Where a delivery robot's tower begins, the edge of its sheet-metal floor would show. This part covers it and forms a clean ledge under the tower's shells and its sliding door.

Datum: the floor's top face, robot centre, front towards −y.

- Floor: 3 mm aluminium, 412 × 452 mm with 76 mm corners, with M4 nuts at x ±150, y ±178.
- The skin's outline is 420 × 460 mm with 80 mm corners.
- A scanner looks out below: nothing may hang lower than 8 mm under the datum.
- Shells start 14 mm up and the door stops 16 mm up. Neither rests on it.
- Frame parts rise from the floor out to x ±195 between y −120 and 140, and to y −203 and 218 within x ±110.
- The door's rails and crossbar reach forward to y −136. With the door open, the crossbar's lower edge, out to x ±196, is 10 mm up. It rests there on two rubber buffers on the floor, 22 mm across, at x ±110, y −134.5.
- It is seen from all sides and wiped with a damp cloth.
- 1,500 a year.

It is a cover with no real load, seen from all round, so it is white moulded ABS with a 3 mm wall. The shape is an upturned shallow pan, 19 mm high. Its rim hangs to 6 mm below the floor's top face, which hides the sheet's edge and stays out of the scanner's view. The ledge is 13 mm up, 1 mm under the shells and 3 mm under the open door.

The middle of the pan is cut away for the frame and the door's crossbar, out to x ±200 at the sides and y −210 and 220 at the ends. What stays is a narrow ledge with a broad land in each corner. The lands carry the screws: a well in each reaches down to the floor, so a short M4 screw clamps 3 mm of plastic and its head lies below the ledge. The holes are 5.4 mm, to let the plastic grow.

The sides taper by 1°, so the ring leaves a mould parted at its rim without slides.

CAD program (FreeCAD, mm):

```python
"""Waist ring. z = 0 is the ground; the brief's datum, the floor's top face, is at z = 236 (FLOOR_TOP)."""

import math
import FreeCAD as App
import Part
from FreeCAD import Vector

SIDES = (-1, 1)
SHELL_HOLE = 5.4  # for M4, with room for the plastic to grow
DECK_T = 3
WIDTH, LENGTH, CORNER = 420, 460, 80
WALL = 3
WAIST_Z = 230
LEDGE_Z = 249
POST_H = 46
DECK_Z = 184
DECK_TOP = DECK_Z + DECK_T
FLOOR_Z = DECK_TOP + POST_H
FLOOR_TOP = FLOOR_Z + DECK_T


def corners(x, y, centre=(0, 0)):
    """Four points, x and y each way from the centre."""
    return [(centre[0] + i * x, centre[1] + k * y) for k in SIDES for i in SIDES]


WAIST_SCREWS = corners(150, 178)


def rise(run, degrees):
    return run * math.tan(math.radians(degrees))


def outline(points, z, r):
    """A closed wire at height z through square corners, each rounded to r."""
    pts = [Vector(x, y, z) for x, y in points]
    arcs = []
    for i, p in enumerate(pts):
        to_last = (pts[i - 1] - p).normalize()
        to_next = (pts(i + 1) if callable(pts) else pts[(i + 1) % len(pts)]) - p
        to_next.normalize()
        start, end = p + to_last * r, p + to_next * r
        centre = start + to_next * r
        middle = centre + (p - centre).normalize() * r
        arcs.append((start, middle, end))
    edges = []
    for i, (start, middle, end) in enumerate(arcs):
        edges.append(Part.LineSegment(arcs[i - 1][2], start).toShape())
        edges.append(Part.Arc(start, middle, end).toShape())
    return Part.Wire(edges)


def symmetric(half):
    """An outline's points from those of its right half."""
    return [*half, *[(-x, y) for x, y in reversed(half)]]


def plan(z, inset=0):
    """The robot's rounded-square plan."""
    x, y = WIDTH / 2 - inset, LENGTH / 2 - inset
    return outline(symmetric([(x, -y), (x, y)]), z, CORNER - inset)


def holes(points, z, d, depth):
    return [Part.makeCylinder(d / 2, depth, Vector(x, y, z)) for x, y in points]


def cones(points, z, d, height, draft=1):
    """Round bosses or wells, d across at z, that widen by their draft over the height."""
    return [Part.makeCone(d / 2, d / 2 + rise(height, draft), height, Vector(x, y, z)) for x, y in points]


def pan(rim_z, top_z, edge, inset=0):
    """An upturned pan on the robot's plan, as one solid."""
    top = top_z - inset
    body = Part.makeLoft([plan(rim_z, inset), plan(top, inset + rise(top - rim_z, 1))], True, True)
    return body.makeFillet(max(edge - inset, 0.8), [e for e in body.Edges if e.CenterOfMass.z > top - 0.01])


under = LEDGE_Z - WALL
ring = pan(WAIST_Z, LEDGE_Z, 1.5).cut(pan(WAIST_Z, LEDGE_Z, 1.5, WALL))
opening = outline(symmetric([(125, -210), (125, -150), (200, -150), (200, 152), (125, 152), (125, 220)]), under, 6)
ring = ring.cut(Part.Face(opening).extrude(Vector(0, 0, WALL)))
ring = ring.fuse(cones(WAIST_SCREWS, FLOOR_TOP, 17, under - FLOOR_TOP)).removeSplitter()
ring = ring.cut(cones(WAIST_SCREWS, FLOOR_TOP + WALL, 12, under - FLOOR_TOP))
ring = ring.cut(holes(WAIST_SCREWS, FLOOR_TOP, SHELL_HOLE, WALL))

result = ring.removeSplitter()
Part.show(result)
```
